On top of a servo motor a cable elbow must turn through 180° and be locked; this part is its fixed pivot. Below, it meets a flat seat with a 15 mm recess, 1.2 deep, four M2.5 threads at ±7 along and ±10 across, and a gasket that needs a 1.2 mm gap. Above, the elbow's 17 mm bore, 10.4 deep, starts 9.2 mm over the seat and brings an O-ring of 1.5 cord, a 1 mm snap ring 7.9 above that seam, an M4 lock screw pressing with 1.5 kN 3 above it, and a stop groove 11.3 mm from the axis for a 3 mm pin. Plugs 10.4 mm across their corners pass through the middle inside a 0.3 mm thick sleeve; the joint is to IP50, and 10,000 are needed a year.

Passing the plugs decides the proportions. A bore of 11.5 mm leaves 10.9 inside the sleeve, and the 17 mm spigot round it has to carry three grooves. The deepest, for the snap ring, leaves 1.45 mm of wall. It is that deep so the ring can sink in while the elbow is pushed on.

The lock screw works in a track 16.4 mm across, below the running surface, so its marks never touch the elbow's bore. There 2.45 mm of wall takes the 1.5 kN. The O-ring's groove lies between track and snap ring.

The pilot is 2.4 mm long. It bottoms in the 1.2 mm recess and so sets the gasket's gap. The foot is 8 mm high, with screw heads sunk below the seam where the elbow passes over them. A hole beside the spigot takes the stop pin.

I die-cast it in A380, with a hollow nose toward the shaft end, and turn pilot and spigot to size.

The part in CadQuery (millimetres):

```python
"""Swivel base. z = 0 is the foot's underside, 1.2 above the seat; x runs along the motor, with the shaft end toward -x."""

import cadquery as cq

STOCK = 0.4  # on machined faces of die castings
GLAND_W = 2.15
GLAND_DEPTH = 1.2
SEAT_SINK = 1.2
GASKET_FITTED = 1.2
BASE_L, BASE_W, BASE_R, BASE_H = 22, 28, 4, 8
NOSE_L, NOSE_W, NOSE_R = 16, 23, 2.5
BASE_SCREWS = [(x, y) for x in (-7, 7) for y in (-10, 10)]
BASE_SINK_D = 5
BASE_SINK = 5
BASE_PILOT_D = 15
CABLE_WAY_D = 11.5
SWIVEL_D = 17
SWIVEL_L = 10
SWIVEL_PLAY = 0.06
SWIVEL_GLAND_AT = 5.1
SWIVEL_GLAND_D = SWIVEL_D - 2 * GLAND_DEPTH
SWIVEL_RING, SWIVEL_RING_Z, RING_ROOT_D, RING_PLAY = (15.6, 18, 1, 4), 7.9, 14.4, 0.1
LOCK_Z = 3
LOCK_TRACK_R = 8.2
LOCK_TRACK_W = 3.2
STOP_R = 11.3
STOP_PIN_D = 3
FAR = 55  # a radius that clears the body's corners


def drafted_block(length, width, radius, height, taper, x=0):
    """A block with rounded corners and drafted sides, up from the foot's underside as cast."""
    plan = cq.Sketch().rect(length, width).vertices().fillet(radius)
    return cq.Workplane("XY", origin=(x, 0, -STOCK)).placeSketch(plan).extrude(height, taper=taper)


BASE_PILOT_L = GASKET_FITTED + SEAT_SINK
SWIVEL_TOP = BASE_H + SWIVEL_L

SWIVEL_R = (SWIVEL_D - SWIVEL_PLAY) / 2
STOP_PIN_HOLE = STOP_PIN_D - 0.02
SWIVEL_GLAND_Z = BASE_H + SWIVEL_GLAND_AT
RING_GROOVE_Z, RING_GROOVE_W = SWIVEL_RING_Z - RING_PLAY / 2, SWIVEL_RING[2] + RING_PLAY
SPIGOT_GROOVES = [(2 * LOCK_TRACK_R, BASE_H + LOCK_Z - LOCK_TRACK_W / 2, LOCK_TRACK_W), (SWIVEL_GLAND_D, SWIVEL_GLAND_Z, GLAND_W),
                  (RING_ROOT_D, BASE_H + RING_GROOVE_Z, RING_GROOVE_W)]

base = drafted_block(BASE_L, BASE_W, BASE_R, BASE_H + 2 * STOCK, 1)
base = base.union(drafted_block(NOSE_L, NOSE_W, NOSE_R, BASE_H + 2 * STOCK, 1, x=-NOSE_L / 2))
# the nose is cored from below
base = base.cut(drafted_block(4, NOSE_W - 7, 1.5, BASE_H - 2, 4, x=4.3 - NOSE_L))
base = base.intersect(cq.Workplane("XY").box(FAR, FAR, BASE_H, centered=(True, True, False)))

spigot = cq.Workplane("XY", origin=(0, 0, BASE_H)).circle(SWIVEL_R).extrude(SWIVEL_L).edges(">Z").chamfer(0.3)
for root, z, width in SPIGOT_GROOVES:
    spigot = spigot.cut(cq.Workplane("XY", origin=(0, 0, z)).circle(BASE_L / 2).circle(root / 2).extrude(width))
pilot = cq.Workplane("XY").circle(BASE_PILOT_D / 2 - 0.05).extrude(-BASE_PILOT_L).edges("<Z").chamfer(0.3)

base = (
    base.union(spigot)
    .union(pilot)
    .copyWorkplane(cq.Workplane("XY", origin=(0, 0, SWIVEL_TOP)))
    .hole(CABLE_WAY_D)
    .copyWorkplane(cq.Workplane("XY", origin=(0, 0, BASE_H)))
    .pushPoints(BASE_SCREWS)
    .cboreHole(2.9, BASE_SINK_D, BASE_SINK)
    .copyWorkplane(cq.Workplane("XY", origin=(0, 0, BASE_H)))
    .pushPoints([(0, -STOP_R)])
    .hole(STOP_PIN_HOLE)
)

result = base
```
